Two folding blades have to be joined to a drone's motor. This hub sits on the motor's flat top (z = 0, on the rotor's axis) and carries the blades' pivots.

- Motor: the shaft's head, 19.96 mm across, stands 3 mm proud and centres the hub. Four M4 threads at (±9, ±19.5).
- Blades: pivots at x = ±42, each an M8 × 30 countersunk bolt from above. The eyes are 38 mm across and need 15 mm of height with their washers. Next to the eyes the blades' necks are about 30 mm wide.
- A 6.35 mm plate lies over the blades and takes the bolts' heads flush; the hub supports it in the middle.
- The bolts' tips mustn't touch the motor.
- The hub ends each blade's swing, which must exceed 90° both ways.
- Pull per blade 7.3 kN at 3,500 rpm; torque 18 N·m.

Quantity 2,000 a year. It works in spray and dust.

With 7.3 kN on each pivot the bolts need support at both ends, so the blades lie between this hub's foot and the top plate. The hub is milled from 7075-T6, whose strength suits the tapped M8 holes.

The foot is 10 mm thick. With 15 mm of blade room and the 6.35 mm plate, a 30 mm bolt ends 1.35 mm above the motor and has 8.65 mm of thread. The foot's waist is 30 mm wide. Even if it took a blade's whole pull alone, 7.3 kN on 300 mm² is 24 MPa. The pull would then act 12.5 mm above the foot's middle, and the bending, 91 N·m on a section modulus of 500 mm³, adds at most 183 MPa. The sum, 207 MPa, is well below the alloy's yield strength of about 500 MPa.

A post of 44 × 30 mm rises 15 mm to carry the plate. It leaves 1 mm to the eyes, and the blades' necks meet it after about 108° of swing.

A 20 mm seat, 3.5 mm deep, centres on the shaft's head, and an 18 mm bore runs through. Ears beside the waist take the four M4 screws. At peak torque each carries about 210 N.

The part in CadQuery (millimetres):

```python
"""Prop hub."""

import cadquery as cq

CLEAR = {3: 3.4, 4: 4.5, 5: 5.5, 6: 6.6, 8: 8.4}  # clearance holes
PROP_SEAT = (20, 3.5)
PIVOT_X = 42
PROP_HUB_T = 10
BLADE_ROOM = 15
EYE_R = 19
PROP_CORE_D = 18
PROP_SCREWS = [(x, y) for x in (-9, 9) for y in (-19.5, 19.5)]
POST_SIZE = (44, 30)
PIVOTS = [(-PIVOT_X, 0), (PIVOT_X, 0)]


def prop_plate(ears):
    waist = POST_SIZE[1] / 2
    eyes = cq.Workplane("XY").pushPoints(PIVOTS).circle(EYE_R).extrude(PROP_HUB_T)
    plate = cq.Workplane("XY").rect(2 * PIVOT_X, 2 * waist).extrude(PROP_HUB_T).union(eyes)
    plate = (
        plate.edges("|Z")
        .filter(lambda e: abs(abs(e.Center().y) - waist) < 0.01)
        .fillet(7 if ears else 16)
    )
    if ears:
        ear = cq.Workplane("XY").rect(29, 51).extrude(PROP_HUB_T).edges("|Z").fillet(4.5)
        plate = (
            plate.union(ear)
            .edges("|Z")
            .filter(lambda e: abs(abs(e.Center().y) - waist) < 0.01 and abs(e.Center().x) < 16)
            .fillet(5.5)
        )
    return plate


# the post ends the blades' swing
post = (
    cq.Workplane("XY")
    .workplane(offset=PROP_HUB_T)
    .rect(*POST_SIZE)
    .extrude(BLADE_ROOM)
    .edges("|Z")
    .fillet(2)
)

result = (
    prop_plate(True)
    .union(post)
    .faces("<Z")
    .workplane(origin=(0, 0, 0))
    .cboreHole(PROP_CORE_D, *PROP_SEAT)  # centres on the shaft's head
    .faces(">Z")
    .workplane(origin=(0, 0, 0))
    .pushPoints(PIVOTS)
    .hole(8)
    .faces(">Z")
    .workplane(origin=(0, 0, 0))
    .pushPoints(PROP_SCREWS)
    .hole(CLEAR[4])
)
```
